- Job: carries a SCARA robot's arms on a pedestal and houses the shoulder motor and connectors. 400 a year.
- Datum: pedestal face z = 0, shoulder axis x = y = 0, rear +x; mm.
- Pedestal: M12 bolts on a 175 square; 6 mm pins at (−58, −94) and (−94, 58).
- Top: a 233 flange seats at z = 324, with a 192 register 14 deep and seven M6 screws at radius 105, every 45° except at the rear.
- Under the flange, lowered in with it: a 140 reducer down to z = 286, and six standoffs for the motor's plate, 13 across flats, down to z = 240 at radius 79, 60°, 90° and 120° to either side of the rear.
- Motor: 80 square, axis x = 71, z = 136 to 232, fitted from below.
- Connector plate: 126 × 102, upright at x = 128, z = 82; window 102 × 82, M4 on 116 × 88.
- Service cover: 128 × 84 at x = 161, z = 222, facing 6° upward; window 104 × 66, M4 on 116 × 60.
- Bottom plate: 2 thick, M4 on a 137 square, clear of the pedestal.
- Earth screw: M5, inside the rear wall.
- Loads: 930 N·m tilting, 4,000 N sideways at z = 450, 375 N·m twisting.
- Dry hall.

The base is a hollow column with a housing behind it, open at the top, bottom and back. At 400 a year that suits a cored sand casting in A356. The mould parts on the plane y = 0, and the housing, spine and foot have 1.5° draft from it.

Most walls are 7 to 8 mm. The column is 198 mm across and flares to 233 at the rim, while its cored bore stays 182. That leaves metal round the M6 threads at radius 105.

The foot is 26 mm thick and relieved by 5 mm between its corners. It therefore stands on four pads round the bolts, and the bottom plate hangs 3 mm clear of the pedestal. Spot faces of 25 mm leave 17.5 mm of metal under the M12 washers.

Six lugs inside the column, with 6.6 mm holes, let the casting be screwed to its fixture, so no clamp stands in the way of the outside faces. The rim has four scallops of 10 mm radius.

CAD program (CadQuery, mm):

```python
"""Base."""

import math
import cadquery as cq

DRAFT = 1.5  # of the castings, degrees
BREAK = 0.4  # chamfer on the cut edges
FOOT, FOOT_H, FOOT_R = 214, 26, 14
FOOT_PARTING = FOOT / 2 + 1.5  # half its length in the parting plane, from which its ends are drafted
FOOT_BOLTS, FOOT_HOLE, FOOT_SEAT_R, FOOT_SEAT_DROP = 175, 14.5, 17, 4  # M12 floor bolts
FOOT_SPOT, FOOT_SPOT_Z = 25, 17.5  # spot faces for their ISO 7089 washers
FOOT_PINS, FOOT_PIN_D = [(-58, -94), (-94, 58)], 6  # H7
RELIEF_W, RELIEF_H = 76, 5
RELIEF_FLARE = 1  # breaks the pads' upright corners
COLUMN_R, COLUMN_IN, COLUMN_TOP = 99, 91, 324
COLUMN_FLARE = [(COLUMN_R, 180), (103, 266), (110, 300), (116.5, COLUMN_TOP)]  # radius, height
HOUSING_HALF, HOUSING_WALL = 74, 7
HOUSING_SIDE = [(30, 282), (160, 277), (171, 170), (141, 148), (30, 121)]  # x, z
SERVICE_AT, SERVICE_LEAN = (161, 222), 6  # the rear face of the housing: x, z and degrees
SERVICE_WINDOW = (104, 66)
SERVICE_SCREWS = (116, 60)
SPINE_HALF, SPINE_X = 69, 127
SPINE_BLEND = (104, 74, 40)  # the slope by which the spine runs into the foot: its end, half width and top
PANEL_X, PANEL_Z = 128, 82  # the connector face
PANEL_WINDOW, PANEL_PLATE, PANEL_SCREWS = (102, 82), (126, 102), (116, 88)
BOTTOM_R = 102
BOTTOM_SCREWS = 137
CLAMP_LUG_R, CLAMP_LUG_W, CLAMP_LUG_Z = 81, 14, (288, 298)  # six lugs inside the column, by which the casting is screwed down for machining
BASE_EARTH = (118, -10, 17)  # a pad inside the rear wall
RIM_R = 116.5
RIM_PILOT_R = 96
RIM_BORE_LOW = 308
RIM_SCREW_R, RIM_SCREWS = 105, (45, 90, 135, 180, 225, 270, 315)
SCALLOPS, SCALLOP_R, SCALLOP_AT, SCALLOP_LOW = (30, 150, 210, 330), 10, 121, 300
THREAD = {3: 0.5, 4: 0.7, 5: 0.8, 6: 1, 8: 1.25, 10: 1.5, 14: 2}  # pitches
DEPTH = {4: 8, 5: 11, 6: 12, 8: 16}  # of blind threads
CLEAR = {3: 3.4, 4: 4.5, 5: 5.5, 6: 6.6, 8: 9}
SLOPE = math.tan(math.radians(DRAFT))


def polar(r, angle, centre=(0, 0)):
    return centre[0] + r * math.cos(math.radians(angle)), centre[1] + r * math.sin(math.radians(angle))


def grid(w, h, centre=(0, 0)):
    return [(centre[0] + i * w / 2, centre[1] + j * h / 2) for i, j in ((1, 1), (-1, 1), (-1, -1), (1, -1))]


def post(at, r, z0, z1, lean=0):
    """An upright cylinder; with lean, a cast boss that narrows toward z1."""
    height = abs(z1 - z0)
    foot, way = cq.Vector(*at, z0), cq.Vector(0, 0, 1 if z1 > z0 else -1)
    if lean:
        return cq.Solid.makeCone(r, r - lean * height, height, foot, way)
    return cq.Solid.makeCylinder(r, height, foot, way)


def bore(at, d, z0, z1):
    return post(at, d / 2, z0, z1)


def slab(side, half, inset=0, corner=0, edge=0):
    """A side view (x, z) drawn out to both sides of the base's parting plane, with draft."""
    view = cq.Wire.makePolygon([cq.Vector(*p) for p in side], close=True)
    if inset:
        view = view.offset2D(-inset, "intersection")[0]
    if corner:
        view = view.fillet2D(corner, view.Vertices())
    end = view.offset2D(-half * SLOPE, "intersection")[0].moved(cq.Location((0, 0, half)))
    block = cq.Workplane(obj=cq.Solid.makeLoft([view, end]).moved(cq.Location(cq.Plane.named("XZ"))))
    if edge:
        block = block.faces("<Y").edges().fillet(edge)
    return block.mirror("XZ", union=True)


def tapped(at, m, z, way, depth=0):
    """A blind thread that runs from z the given way, drilled three pitches deeper."""
    end = z + way * (depth or DEPTH[m])
    return bore(at, m, z, end).fuse(bore(at, m - THREAD[m], z, end + way * 3 * THREAD[m]))


def lead_in(at, d, z, way, size=0.5):
    """The chamfer at the mouth of a bore that runs from z the given way."""
    return cq.Solid.makeCone(d / 2 + size, d / 2, size, cq.Vector(*at, z), cq.Vector(0, 0, way))


def break_rim(at, d, z, way):
    """The chamfer round a boss that runs from its face at z the given way."""
    r = d / 2
    return (
        cq.Workplane("XZ", origin=(*at, 0))
        .polyline([(r - BREAK, z), (r + BREAK, z), (r + BREAK, z + 2 * way * BREAK)])
        .close()
        .revolve(360, (0, 0, 0), (0, 1, 0))
    )


def break_line(points, z):
    """The chamfer along the straight edges of a face that looks down at z. The piece lies on their left."""
    pieces = []
    for a, b in zip(points, points[1:]):
        along = cq.Vector(b[0] - a[0], b[1] - a[1], 0)
        pieces.append(
            cq.Workplane(cq.Plane((*a, z), (-along.y, along.x, 0), along))
            .polyline([(BREAK, 0), (-BREAK, 2 * BREAK), (-BREAK, 0)])
            .close()
            .extrude(along.Length)
        )
    return pieces


CLAMP_LUG_ANGLES = (0, 30, 150, 180, 210, 330)  # between the standoffs of the shoulder motor's plate
STOCK = 2  # left on the castings for machining
SERVICE = cq.Plane(
    (SERVICE_AT[0], 0, SERVICE_AT[1]),
    (0, 1, 0),
    (math.cos(math.radians(SERVICE_LEAN)), 0, math.sin(math.radians(SERVICE_LEAN))),
)
PANEL = cq.Plane((PANEL_X, 0, PANEL_Z), (0, 1, 0), (1, 0, 0))
EARTH_PAD = cq.Plane(BASE_EARTH, (0, 1, 0), (-1, 0, 0))


def joins_column(edge):
    """Whether an edge lies where the housing runs into the column."""
    ends = edge.startPoint(), edge.endPoint()
    return (
        100 < edge.Center().z < 285
        and edge.geomType() != "CIRCLE"
        and all(math.hypot(p.x, p.y) < COLUMN_FLARE[2][0] for p in ends)
    )


def base_skin():
    half, low, high = FOOT_PARTING, -STOCK - SLOPE * FOOT / 2, COLUMN_TOP + STOCK + SLOPE * RIM_R
    seat = FOOT_H - FOOT_SEAT_DROP
    seats = (  # the lowered corners, on which the floor bolts bear
        cq.Workplane()
        .rarray(FOOT_BOLTS + 40, FOOT_BOLTS + 40, 2, 2)
        .rect(40 + 2 * FOOT_SEAT_R, 40 + 2 * FOOT_SEAT_R)
        .extrude(FOOT_H + 1)
        .edges("|Z")
        .fillet(FOOT_SEAT_R - 1)
        .cut(slab([(-150, -9), (150, -9), (150, seat), (-150, seat)], 150))
    )
    column = (  # waisted column
        cq.Workplane("XZ")
        .moveTo(0, 10)
        .lineTo(COLUMN_R + 6, 10)
        .lineTo(COLUMN_R + 6, FOOT_H - 3)
        .radiusArc((COLUMN_R, FOOT_H + 8), 13.1)
        .lineTo(*COLUMN_FLARE[0])
        .spline(COLUMN_FLARE[1:], tangents=[(0, 1), (0.35, 1)], includeCurrent=True)
        .lineTo(COLUMN_FLARE[-1][0], COLUMN_TOP + 9)
        .lineTo(0, COLUMN_TOP + 9)
        .close()
        .revolve(360, (0, 0, 0), (0, 1, 0))
    )
    skin = (
        slab([(-half, low), (half, low), (half, FOOT_H), (-half, FOOT_H)], FOOT / 2)
        .edges()
        .filter(lambda e: abs(e.Center().y) > FOOT / 2 - 1 and abs(e.Center().x) > half - 9)
        .fillet(FOOT_R)
        .cut(seats)
        .union(column)
        .intersect(slab([(-150, -9), (150, -9), (150, high), (-150, high)], 150))
        .union(slab(HOUSING_SIDE, HOUSING_HALF, corner=9, edge=5))
    )
    skin = skin.edges().filter(joins_column).fillet(4)
    skin = skin.union(slab([(30, low), (SPINE_X, low), (SPINE_X, 165), (30, 165)], SPINE_HALF))
    end, wide, top = SPINE_BLEND
    for side in (1, -1):
        sections = [
            cq.Wire.makePolygon(
                [cq.Vector(px, side * y, pz) for px, pz in ((60, z0), (x, z0), (x, z1), (60, z1))], close=True
            )
            for y, x, z0, z1 in ((SPINE_HALF - 1, end, 12, top + 3), (wide, end - 2, 13, seat - 3))
        ]
        skin = skin.union(cq.Workplane(obj=cq.Solid.makeLoft(sections)))
    w, h = PANEL_PLATE[0] / 2 + 1, PANEL_PLATE[1] / 2 + 3
    x0, x1 = SPINE_X - 6, PANEL_X + STOCK + 1
    return skin.union(slab([(x0, PANEL_Z - h), (x1, PANEL_Z - h), (x1, PANEL_Z + h), (x0, PANEL_Z + h)], w))


def base_room():
    """What the core leaves free in the base, with its prints at top, bottom and back."""
    inner = SPINE_X - HOUSING_WALL
    room = (
        cq.Workplane(obj=post((0, 0), COLUMN_IN, -40, COLUMN_TOP + 40))
        .union(slab(HOUSING_SIDE, HOUSING_HALF - HOUSING_WALL, inset=HOUSING_WALL + 1, corner=5, edge=4))
        .union(slab([(30, -40), (inner, -40), (inner, 175), (30, 175)], SPINE_HALF - HOUSING_WALL - 1))
    )
    for plane, size in ((PANEL, PANEL_WINDOW), (SERVICE, SERVICE_WINDOW)):
        window = cq.Sketch().rect(*size).vertices().fillet(6)
        room = room.union(cq.Workplane(plane).workplane(offset=-20).placeSketch(window).extrude(50))
    room = room.cut(cq.Workplane(obj=post((0, 0), 7, 0, -6, lean=-0.2).moved(cq.Location(EARTH_PAD))))
    for a in CLAMP_LUG_ANGLES:
        lug = (
            cq.Workplane(origin=(0, 0, CLAMP_LUG_Z[0]))
            .center(*polar(COLUMN_IN, a))
            .slot2D(2 * (COLUMN_IN - CLAMP_LUG_R) + CLAMP_LUG_W, CLAMP_LUG_W, a)
            .extrude(CLAMP_LUG_Z[1] - CLAMP_LUG_Z[0])
        )
        room = room.cut(lug)
    return room


BACK_PLATES = [(PANEL, PANEL_SCREWS), (SERVICE, SERVICE_SCREWS)]


def behind_plates():
    """What lies behind the flats of the connector plate and the service cover."""
    panel = cq.Workplane(PANEL).box(PANEL_PLATE[0] + 12, PANEL_PLATE[1] + 12, 9, centered=(True, True, False))
    return panel.union(cq.Workplane(SERVICE).box(200, 160, 20, centered=(True, True, False)))


def foot_relief():
    """The foot stands on its four corners."""
    relief = cq.Workplane(origin=(0, 0, RELIEF_H)).circle(BOTTOM_R + 1.5).extrude(-20)
    mouth = FOOT / 2 - RELIEF_FLARE
    for angle, half, end in [(0, SPINE_HALF + 1, SPINE_X + 15)] + [(a, RELIEF_W / 2, FOOT / 2 + 18) for a in (90, 180, 270)]:
        side = [(0, half), (mouth, half), (mouth + 5, half + 5), (end, half + 5)]
        gap = (
            cq.Workplane(origin=(0, 0, RELIEF_H))
            .polyline([(x, -y) for x, y in side] + side[::-1])
            .close()
            .extrude(-20)
            .rotate((0, 0, 0), (0, 0, 1), angle)
        )
        relief = relief.union(gap)
    return relief


def foot_top(at):
    """The height of the foot's drafted top at a place."""
    return FOOT_H - SLOPE * abs(at[1])


def relief_edges():
    """The foot's outer edges between its pads, as far as a chamfer mill reaches."""
    half, gap = FOOT / 2, RELIEF_W / 2 - 6
    front = [(SLOPE * abs(y) - FOOT_PARTING, y) for y in (gap, 0, -gap)]
    spine = [(half + 5, -SPINE_HALF), *[(SPINE_X - SLOPE * abs(y), y) for y in (-SPINE_HALF, 0, SPINE_HALF)], (half + 5, SPINE_HALF)]
    return [[(-gap, -half), (gap, -half)], spine, [(gap, half), (-gap, half)], front]


def make_base():
    base = (
        base_skin()
        .cut(base_room())
        .cut(cq.Workplane(origin=(0, 0, COLUMN_TOP)).box(400, 400, 20, centered=(True, True, False)))
        .cut(foot_relief())
        .cut(cq.Workplane(origin=(0, 0, -20)).box(400, 400, 20, centered=(True, True, False)))
        .faces("<Z")
        .edges()
        .chamfer(BREAK)
    )
    for points in relief_edges():
        for piece in break_line(points, RELIEF_H):
            base = base.cut(piece)
    base = (
        base.cut(behind_plates())
        .cut(cq.Workplane(obj=bore((0, 0), 2 * RIM_PILOT_R, COLUMN_TOP, RIM_BORE_LOW)))
        .cut(cq.Workplane(obj=lead_in((0, 0), 2 * RIM_PILOT_R, COLUMN_TOP, -1)))
        .cut(break_rim((0, 0), 2 * RIM_R, COLUMN_TOP, -1))
    )

    holes = []
    for plane, screws in BACK_PLATES:
        for at in grid(*screws):
            holes.append(tapped(at, 4, 0, -1).moved(cq.Location(plane)))
    for a in RIM_SCREWS:
        holes.append(tapped(polar(RIM_SCREW_R, a), 6, COLUMN_TOP, -1))
    for a in CLAMP_LUG_ANGLES:
        holes.append(bore(polar(CLAMP_LUG_R, a), CLEAR[6], *CLAMP_LUG_Z))
    for a in SCALLOPS:
        at = polar(SCALLOP_AT, a)
        holes.append(
            bore(at, 2 * SCALLOP_R, COLUMN_TOP, SCALLOP_LOW).fuse(lead_in(at, 2 * SCALLOP_R, COLUMN_TOP, -1, BREAK))
        )
    for at in grid(FOOT_BOLTS, FOOT_BOLTS):
        holes.append(
            bore(at, FOOT_HOLE, 0, FOOT_H + 1).fuse(
                lead_in(at, FOOT_HOLE, 0, 1, BREAK),
                bore(at, FOOT_SPOT, FOOT_SPOT_Z, FOOT_H),
                lead_in(at, FOOT_HOLE, FOOT_SPOT_Z, -1, BREAK),
            )
        )
    for at in FOOT_PINS:
        holes.append(
            bore(at, FOOT_PIN_D, 0, FOOT_H + 1).fuse(
                lead_in(at, FOOT_PIN_D, 0, 1, BREAK),
                lead_in(at, FOOT_PIN_D, foot_top(at), -1, BREAK),
            )
        )
    for at in grid(BOTTOM_SCREWS, BOTTOM_SCREWS):
        holes.append(tapped(at, 4, RELIEF_H, 1))
    holes.append(bore((0, 0), 5, 0, BASE_EARTH[0] - SPINE_X).moved(cq.Location(EARTH_PAD)))
    return base.cut(cq.Workplane().newObject(holes))


result = make_base()
```
